- Stiff inner part of a hand grip on a squeezing tool. It fits over a steel tang and carries a soft skin moulded onto it.
- Datum: the handle pivot; x runs back along the handle, z away from the opposite handle.
- Tang: a channel with a round back, open towards the opposite handle. At x = 35 it is 16 mm wide with its back at z = 18.5; at its end, x = 116.5, 14.4 mm wide and z = 14. Ahead of x = 35 the back climbs more steeply: to z = 19.6 at x = 27, and to 22.2 at x = 15, where the tang is 16.4 mm wide. Its walls are 2 mm thick. Its free edges run straight from z = 4.7 at x = 15 to 5.8 at the end.
- Each free edge has three barbs 0.5 mm high and 4.5 mm long, from x = 31 at 9 mm pitch, with their steep side forward.
- Nothing may stand ahead of x = 15 or below z = 0.
- The hand must not slide forward past x = 45; the skin there needs a stiff support.
- Load: 300 N squeeze, anywhere along the grip. Rain, oil and dust.
- Quantity: 60,000 a year.

Polypropylene shrugs off oil and water, gives enough to pass over the barbs, and can be moulded as the first of two shots.

The socket follows the tapered tang but is 0.05 mm small all round, so the last push makes it tight. It isn't round, so the grip can't turn. Windows 5.2 mm long at the mouth, let in from both sides, take the barbs. Their steep front faces then stop the grip from pulling off.

Behind a bare collar 4 mm long the surface drops by 1.5 mm to make room for the skin. The drop runs right round the front part, which keys the skin, and then only along the back. Behind the hand stop, 1.6 to 2.4 mm of wall remains over the tang's back and about 2.5 mm at its sides.

At x = 45 a fin rises to z = 33, thinning from 3.4 mm at the core's surface to 1.6 mm, to stiffen the hand stop. A pocket 4.5 mm deep cores out the thick rear end.

CAD program (FreeCAD, mm):

```python
"""Grip core."""

import FreeCAD as App
import Part
from FreeCAD import Vector
from math import atan2, cos, degrees, dist, pi, radians, sin, tan

SIDE_PLAY = 0.2  # between each wall of the handle and the neck of the tool, which the handle straddles
NECK = 12
SHEET = 2
HALF = NECK / 2 + SIDE_PLAY + SHEET
SOCKET = 117
EDGE = [(12.3, 4.7), (SOCKET, 5.8)]  # free edge of the walls
CHANNEL = [(-20, HALF, 29.5, 3.5), (15, HALF, 22.2, 7.2),  # x, half width, height and radius of the back
           (27, HALF - 0.12, 19.6, 7.1), (35, HALF - 0.2, 18.5, 7), (SOCKET, HALF - 1, 14, 6.2)]  # tapered in the grip
BARBS, BARB_FIRST, BARB_PITCH = 3, 31, 9  # on each free edge; they catch in windows of the grip core
BARB_LENGTH = 4.5
BARB_PLAY = 0.3
HAND_STOP_X = 45
GRIP = [(11, 13, 1.5, 32.5, 2.5, 0), (21, 12.5, 1.5, 29, 2.5, 0), (29, 12, 1.5, 26, 2.3, 0), (35, 12, 1.5, 24, 2.1, 0.5),
        (38.5, 12, 1.5, 23.5, 2.1, 2), (41, 12, 1.5, 23, 2.2, 6.5), (43, 12, 1.5, 22.5, 2.4, 12.5),
        (HAND_STOP_X, 12, 1.5, 22, 2.6, 15), (47, 12, 1.5, 21.5, 2.7, 12.5), (48.5, 12, 1.5, 21, 2.8, 6.5),
        (50.5, 12, 1.5, 21, 2.9, 2), (56, 12, 1.5, 20.5, 3, 0), (80, 11.5, 1.5, 19.5, 3.2, 0), (106, 11.5, 1.5, 18.5, 3.2, 0),
        (114, 11, 2.5, 18, 3.2, 0), (119, 10, 4, 17.5, 3.1, 0), (122.5, 8, 5.5, 16.5, 3, 0), (124.5, 5, 7.5, 15, 2.8, 0),
        (125, 2.5, 10, 13, 2.5, 0)]
HAND_STOP_FORM = (0.5, 0.032, 0.2)  # fullness, lean and rake that each mm of its height adds
WIDEST, BELLY_FULLNESS, GRIP_DRAFT = 11.5, 5, 0.04
GRIP_FRONT, COLLAR, COLLAR_LEAN, COLLAR_R = 22.5, 4, 12, 1
SKIN_EDGE = [(57.5, 0), (59, 5), (62, 9), (71, 11), (82, 11), (99, 10), (109, 11), (117.5, 14.5), (122.5, 21)]
SKIN, GRIP_TIGHT = 1.5, 0.05
FIN = [(16, 4, 14), (33, 1.6, 7)]  # height, thickness and width of the core inside the hand stop
WINDOW_FLOOR = 5  # the windows come in from both sides, to this far from the middle
POCKET = (11, 6, 4.5)  # cores out the end of the grip


def polar(r, angle):
    return Vector(r * cos(radians(angle)), r * sin(radians(angle)), 0)


def slope(angle):
    return tan(radians(angle))


EDGE_WAY = (Vector(*EDGE[1], 0) - Vector(*EDGE[0], 0)).normalize()
BARB_ROOTS = [Vector(*EDGE[0], 0) + EDGE_WAY * (BARB_FIRST - EDGE[0][0] + k * BARB_PITCH) for k in range(BARBS)]


def channel(inset):
    """All that lies inside the handle's outer face, less inset; it runs on past the free edges."""
    sections = []
    for x, half, back, radius in CHANNEL:
        w, top, r = half - inset, back - inset, radius - inset
        c = r * (1 - cos(pi / 4))
        p = [Vector(x, y, z) for y, z in ((-w, -20), (w, -20), (w, top - r), (w - c, top - c), (w - r, top),
                                          (r - w, top), (c - w, top - c), (-w, top - r))]
        section = [
            Part.LineSegment(p[0], p[1]),
            Part.LineSegment(p[1], p[2]),
            Part.Arc(p[2], p[3], p[4]),
            Part.LineSegment(p[4], p[5]),
            Part.Arc(p[5], p[6], p[7]),
            Part.LineSegment(p[7], p[0]),
        ]
        sections.append(Part.Wire([piece.toShape() for piece in section]))
    return Part.makeLoft(sections, True, True)


def clamped_spline(points, start, end):
    """A cubic spline that passes the points at even steps of its parameter, with start and end as its end derivatives."""
    last = len(points) - 1
    rates = [start, *((b - a) * 0.5 for a, b in zip(points, points[2:])), end]
    for _ in range(30):  # settles on continuous curvature
        for k in range(1, last):
            rates[k] = ((points[k + 1] - points[k - 1]) * 3 - rates[k - 1] - rates[k + 1]) * 0.25
    poles = [points[0], points[0] + start * (1 / 3)]
    poles += [points[k] * 2 - points[k + 1] + (rates[k] * 2 + rates[k + 1]) * (1 / 3) for k in range(1, last)]
    poles += [points[-1] - end * (1 / 3), points[-1]]
    curve = Part.BSplineCurve()
    curve.buildFromPolesMultsKnots(poles, [4] + [1] * (last - 1) + [4], [float(k) for k in range(last + 1)], False, 3)
    return curve.toShape()


def quarter(x, half, crown, fullness, lean=0, rake=0):
    """A quarter of a section of the grip, from its widest line to the parting: a superellipse that leans in and rakes back."""
    turns = [pi * k / 12 for k in range(7)]
    unit = [polar((cos(t) ** fullness + sin(t) ** fullness) ** (-1 / fullness), degrees(t)) for t in turns]
    points = [Vector(x + rake * sin(p.y * pi / 2) ** 2, half * p.x * (1 - lean * p.y ** 2),
                     WIDEST + (crown - WIDEST) * p.y * (1 - GRIP_DRAFT * p.x)) for p in unit]
    return clamped_spline(points, Vector(0, 0, points[1].z - WIDEST), points[-1] - points[-2])


def even(rows, count=40):
    """Rows at even steps, on curves that pass through the given ones and never overshoot them."""
    steps = [dist(a, b) for a, b in zip(rows, rows[1:])]
    rates = [[(v - u) / h for u, v in zip(a, b)] for a, b, h in zip(rows, rows[1:], steps)]
    slopes = [rates[0], *([2 * p * q / (p + q) if p * q > 0 else 0 for p, q in zip(a, b)] for a, b in zip(rates, rates[1:])),
              rates[-1]]
    for i in range(count):
        s, k = i * sum(steps) / (count - 1), 0
        while k < len(steps) - 1 and s > steps[k]:
            s, k = s - steps[k], k + 1
        t = s / steps[k]
        yield [a + t * t * (3 - 2 * t) * (b - a) + s * (1 - t) * ((1 - t) * p - t * q)
               for a, b, p, q in zip(*rows[k:k + 2], *slopes[k:k + 2])]


def grip_body(inset=0, hand_stop=True):
    """The hand stop narrows to a square tip, and its ridge runs forward as it fades into the sides."""
    sections = []
    for x, half, belly, back, fullness, stop in even([(*row[:5], row[5] * hand_stop) for row in GRIP]):
        squarer, lean, rake = (stop * rate for rate in HAND_STOP_FORM)
        x, half = x * (1 - inset / GRIP[-1][0]) - rake, half - inset
        shapes = [(back + stop - inset, fullness + squarer, lean, rake), (belly + inset, BELLY_FULLNESS)]
        if back - belly > 3 * inset:
            sections.append(Part.Wire([quarter(x, side, *shape) for side in (half, -half) for shape in shapes]))
    return Part.makeLoft(sections, True, False, False, 8)


def skin_zone():
    """Where the soft skin covers the core: right round behind the collar, then along the back. It widens outward for draft."""
    sections = []
    for y, grow in ((-15, 0.3), (0, 0), (15, 0.3)):
        edge, front = [Vector(x + grow, y, z) for x, z in SKIN_EDGE], Vector(GRIP_FRONT + COLLAR - grow, y, 0)
        rise = polar(50, 90 + COLLAR_LEAN)
        top = front + Vector(rise.x, 0, rise.y)
        spline = Part.BSplineCurve()
        spline.interpolate(edge)
        sections.append(Part.Wire([spline.toShape(), *Part.makePolygon([edge[-1], top, front, edge[0]]).Edges]))
    return Part.makeLoft(sections, True, True)


def under_skin():
    """The core where the skin covers it, with a fin that stiffens the hand stop and windows for the barbs."""
    sections = []
    for z, thick, wide in FIN:
        centre = Vector(HAND_STOP_X, 0, z)
        ellipse = Part.Ellipse(centre + Vector(0, wide / 2, 0), centre - Vector(thick / 2, 0, 0), centre)
        sections.append(Part.Wire([ellipse.toShape()]))
    fin = Part.makeLoft(sections, True)
    windows = []
    half, draft = (BARB_LENGTH + 3 * BARB_PLAY) / 2, (15 - WINDOW_FLOOR) * slope(1)
    for root in BARB_ROOTS:
        x, top = root.x + BARB_LENGTH / 2, root.y + 2 * BARB_PLAY
        window = Part.makeWedge(x - half + draft, WINDOW_FLOOR, top - 6 + draft, top - 6, x - half,
                                x + half - draft, 15, top - draft, top, x + half)
        windows += [window, window.mirror(Vector(0, 0, 0), Vector(0, 1, 0))]
    return fin.fuse(grip_body(SKIN, hand_stop=False)).cut(windows)


def end_pocket(centre):
    """A slot with drafted walls, into the end of the grip."""
    length, width, depth = POCKET
    r0, r1, reach = width / 2, width / 2 - depth * slope(5), (length - width) / 2
    side = centre + Vector(0, reach, 0)
    half = [side + Vector(x, 0, z) for x, z in ((0, 0), (0, r0), (depth, r1), (depth, 0), (0, 0))]
    rounded = Part.Face(Part.makePolygon(half)).revolve(side, Vector(-1, 0, 0), 180)
    full = [side + Vector(x, 0, z) for x, z in ((0, -r0), (0, r0), (depth, r1), (depth, -r1), (0, -r0))]
    middle = Part.Face(Part.makePolygon(full)).extrude(Vector(0, -2 * reach, 0))
    return middle.fuse([rounded, rounded.mirror(centre, Vector(0, 1, 0))]).removeSplitter()


def socket():
    """The room for the handle, GRIP_TIGHT small all round."""
    (x0, z0), (_, z1) = EDGE
    free_edge = Vector(x0, 0, z0 + GRIP_TIGHT)
    below = Part.makeBox(400, 100, 50, free_edge - Vector(200, 50, 50))
    below.rotate(free_edge, Vector(0, 1, 0), -degrees(atan2(EDGE_WAY.y, EDGE_WAY.x)))
    pocket = end_pocket(Vector(SOCKET, 0, (z1 + CHANNEL[-1][2]) / 2))
    return channel(GRIP_TIGHT).cut(below).fuse(pocket)


ahead = Part.makeBox(50, 100, 100, Vector(GRIP_FRONT - 50, -50, -50))
ahead.rotate(Vector(GRIP_FRONT, 0, 0), Vector(0, 1, 0), -COLLAR_LEAN)
core = grip_body().cut(skin_zone()).fuse(under_skin()).cut(ahead)
collar_face = min((face for face in core.Faces if isinstance(face.Surface, Part.Plane)), key=lambda face: face.CenterOfMass.x)
core = core.makeFillet(COLLAR_R, collar_face.Edges)

result = core.cut(socket())
Part.show(result)
```
